This small bush guides the push button that unlocks a drone's folding arm. Measure everything outward from the inner face of the hinge's aluminium cheek.

The cheek is 7 mm thick with a 10 mm through hole. The arm swings directly past the inner face, so nothing may project there. A 4 mm steel stem slides through the middle. The button, 12 mm in diameter, has an 8 mm skirt that ends at 6.8 mm when released and at 1.8 mm when pressed. Its head must be stopped after 5 mm of travel, with its underside at 7.8 mm.

A coil spring of 6 mm outside diameter lies round the stem. Its outer end moves from 12 to 7 mm, and it must not be squeezed shorter than 4.5 mm. It pushes with up to 11 N. Expect dust, rain and hard thumbs. Quantity: 900 a year.

The bush has to slide well on steel and aluminium without grease, and every surface is round. It is therefore turned from C360 brass.

Its outside is 10.03 mm, a press fit in the 10 mm hole, with a 0.4 mm lead-in. A 12 mm flange, 0.8 mm thick, seats on the cheek. Its face lies at 7 + 0.8 = 7.8 mm, so it is also the button's stop, and thumb force goes into the cheek rather than the press fit.

The stem runs in a 4.1 mm bore. Above it, an 8.2 mm pocket guides the skirt and holds the spring. The pocket's floor is 1.5 mm thick: the pressed skirt clears it by 0.3 mm, and the spring keeps 7 - 1.5 = 5.5 mm. The wall round the pocket is 0.9 mm, backed by the cheek. The inner end is flush, clear of the arm.

CAD program (OpenSCAD, mm):

```openscad
// Button guide. z runs outward from the middle of the hinge, so the cheek's inner face is at z = 11.

$fn = 96;

LEAD_IN = 0.4;
PRESS = 0.03;  // on the diameter
BLOCK_W = 36;
CHANNEL_W = 22;
LOCK_D = 10;
STEM_D = 4;
GUIDE_FLANGE = [12, 0.8];  // diameter, height
GUIDE_FLOOR = 1.5;
SKIRT_D = 8;
SPRING_Y0 = CHANNEL_W / 2 + GUIDE_FLOOR;

// Half section as (r, z) points, to revolve about z.
module guide_section() {
    flange = GUIDE_FLANGE[0];
    high = GUIDE_FLANGE[1];
    low = CHANNEL_W / 2;
    top = BLOCK_W / 2;
    seat = (LOCK_D + PRESS) / 2;
    bore = STEM_D / 2 + 0.05;
    pocket = SKIRT_D / 2 + 0.1;

    polygon([
        [bore, low],
        [seat - LEAD_IN, low],
        [seat, low + LEAD_IN],
        [seat, top],
        [flange / 2, top],
        [flange / 2, top + high],
        [pocket, top + high],
        [pocket, SPRING_Y0],
        [bore, SPRING_Y0]
    ]);
}

rotate_extrude() guide_section();
```
